- One of six equal hooks that grip a stud and draw it back with 60 kN in all, so 10 kN each. With little friction in its screw the drive can reach 90 kN, so 15 kN each.
- Stud: neck 37 mm, head 42 mm across. The head's front face lies 46 mm ahead of the hooks' pivots.
- Pivots: 6 mm pins, tangential, 28 mm from the axis, across slots 10.1 mm wide. A 42 mm round nose fills the middle behind the stud. In it, 18 mm ahead of the pivots, a 6 mm coil spring under each hook pushes it open.
- When clamped, a steel sleeve of 70 mm bore surrounds the hooks from 17 to 53.6 mm ahead of the pivots. A 45° cone leads into it and must push them shut.
- When open, they must clear the stud's head inside a 79 mm bore, and reach no more than 60 mm ahead of the pivots.
- Greasy, with some scale. 240 a year.

Six hooks share the circle, so each is a 60° wedge, 24 mm wide, with a 0.4 mm gap to the next. It is milled from 42CrMo4 and hardened, as hook and heel both rub.

The tooth closes to a 19 mm radius, catching 2 mm of the head's edge. A 4° swing lifts it by 3.2 mm, which clears the head by about 1.2 mm in the middle of the tooth and 0.9 mm at its ends. The heel outside is turned to the sleeve's bore, with a 45° ramp to match the cone. When clamped, 3.6 mm of heel lies inside the bore, so load can't open it.

The neck is 7.5 mm thick, between the nose and the sleeve. Pull gives 56 MPa and the hook's offset about 215 MPa of bending, 270 MPa together. At 15 kN that grows to about 405 MPa, less than half of the 900 MPa or so at which the quenched and tempered steel yields. Fillets ease its corners, R1.5 behind the heel and R1 inside the hook. There R1.5 would start 20.5 mm from the axis, and the head's edge, at 21 mm, would ride up on it by 0.09 mm. R1 starts at 21 mm, so the head seats flat. At the rear, a 10 mm tongue with R2 roots ends in an eye of 6 mm radius.

The model, in build123d:

```python
"""Jaw, drawn closed. Z is the axis of the six hooks and runs backward from the jaw's front at z = 0 to its pivot at z = 59; X points outward."""

from math import cos, radians, sin, tan
from build123d import *

LEAD_IN = 0.5
RING_ROOM = 79
FIT = 0.03
JAWS = 6
JAW_Y = -7
JAW_GAP = 0.4
JAW_W, JAW_LAND_R, JAW_LAND_L, JAW_TOOTH_R, JAW_HOOK = 24, 20, 10, 19, 13
JAW_BACK, JAW_HEEL_L, JAW_HEEL_STEP, JAW_SHOULDER, JAW_ROOT_R, JAW_SHOULDER_R = 29.5, 9, 1.5, 49, 1.5, 2
JAW_HOOK_R = 1  # it starts where the stud's head ends, so that the head seats flat
PIVOT_R, PIVOT_Y, PIVOT_D, PIVOT_PLAY, EYE_R, EYE_W = 28, 52, 6, 0.05, 6, 10
JAW_INNER, JAW_PIVOT = PIVOT_R - EYE_R, PIVOT_Y - JAW_Y
CAM_BORE = 70
CAM_ANGLE = 45
HEEL_R = CAM_BORE / 2 - FIT


def chamfered(points):
    """Corners (u, v), or (u, v, c) for one that is chamfered by c."""
    out = []
    for k, (u, v, *c) in enumerate(points):
        here = Vector(u, v)
        ends = [here + (Vector(points[n % len(points)][:2]) - here).normalized() * c[0] for n in (k - 1, k + 1)] if c else [here]
        out += [(end.X, end.Y) for end in ends]
    return out


def profile(points, plane=Plane.XZ):
    with BuildSketch(plane) as sketch:
        with BuildLine():
            Polyline(chamfered(points), close=True)
        make_face()
    return sketch.sketch


JAW_FACET = (JAW_LAND_R - JAW_TOOTH_R) / tan(radians(30))
JAW_HEEL_END = JAW_HEEL_L + JAW_HEEL_STEP / tan(radians(CAM_ANGLE))


def jaw_side():
    """The jaw from the side, with its head left square."""
    front, top = JAW_TOOTH_R * cos(radians(30)) - 1, PIVOT_R + EYE_R
    with BuildSketch(Plane.XZ) as side:
        with BuildLine():
            Polyline((JAW_INNER, JAW_PIVOT), (JAW_INNER, JAW_HOOK), (front, JAW_HOOK), (front, 0), (CAM_BORE / 2 + 1, 0), (CAM_BORE / 2 + 1, JAW_HEEL_END),
                     (JAW_BACK, JAW_HEEL_END), (JAW_BACK, JAW_SHOULDER), (top, JAW_PIVOT - 3), (top, JAW_PIVOT))
            ThreePointArc((top, JAW_PIVOT), (PIVOT_R, JAW_PIVOT + EYE_R), (JAW_INNER, JAW_PIVOT))
        make_face()
        corner = lambda *at: side.vertices().sort_by_distance(at)[0]
        fillet(corner(JAW_INNER, JAW_HOOK), JAW_HOOK_R)
        fillet(corner(JAW_BACK, JAW_HEEL_END), JAW_ROOT_R)
        fillet(corner(JAW_BACK, JAW_SHOULDER), EYE_R)
    return side.sketch


with BuildPart() as jaw:
    extrude(jaw_side(), JAW_W / 2, both=True)
    # the head is round inside and out: land, tooth, heel and the heel's ramp
    revolve(profile([(0, 0), (JAW_LAND_R + LEAD_IN, 0), (JAW_LAND_R, LEAD_IN), (JAW_LAND_R, JAW_LAND_L), (JAW_TOOTH_R, JAW_LAND_L + JAW_FACET),
                     (JAW_TOOTH_R, JAW_HOOK + 1), (0, JAW_HOOK + 1)]), Axis.Z, mode=Mode.SUBTRACT)
    revolve(profile([(HEEL_R, 0), (RING_ROOM / 2, 0), (RING_ROOM / 2, JAW_HEEL_END), (HEEL_R - JAW_HEEL_STEP, JAW_HEEL_END), (HEEL_R, JAW_HEEL_L)]), Axis.Z, mode=Mode.SUBTRACT)
    half = radians(180 / JAWS)
    apex = JAW_GAP / 2 / sin(half)
    extrude(profile([(apex, 0), (CAM_BORE, (apex - CAM_BORE) * tan(half)), (CAM_BORE, (CAM_BORE - apex) * tan(half))], Plane.XY), JAW_PIVOT + EYE_R, dir=(0, 0, 1), mode=Mode.INTERSECT)
    # the tongue, with its roots rounded
    with BuildSketch(Plane.YZ), Locations(*[(side * (JAW_W + EYE_W) / 2, JAW_SHOULDER) for side in (-1, 1)]):
        RectangleRounded(JAW_W, JAW_SHOULDER, JAW_SHOULDER_R, align=(Align.CENTER, Align.MIN))
    extrude(amount=CAM_BORE, mode=Mode.SUBTRACT)
    with Locations(Plane.XZ), Locations((PIVOT_R, JAW_PIVOT)):
        Hole((PIVOT_D + PIVOT_PLAY) / 2)

result = jaw.part
```
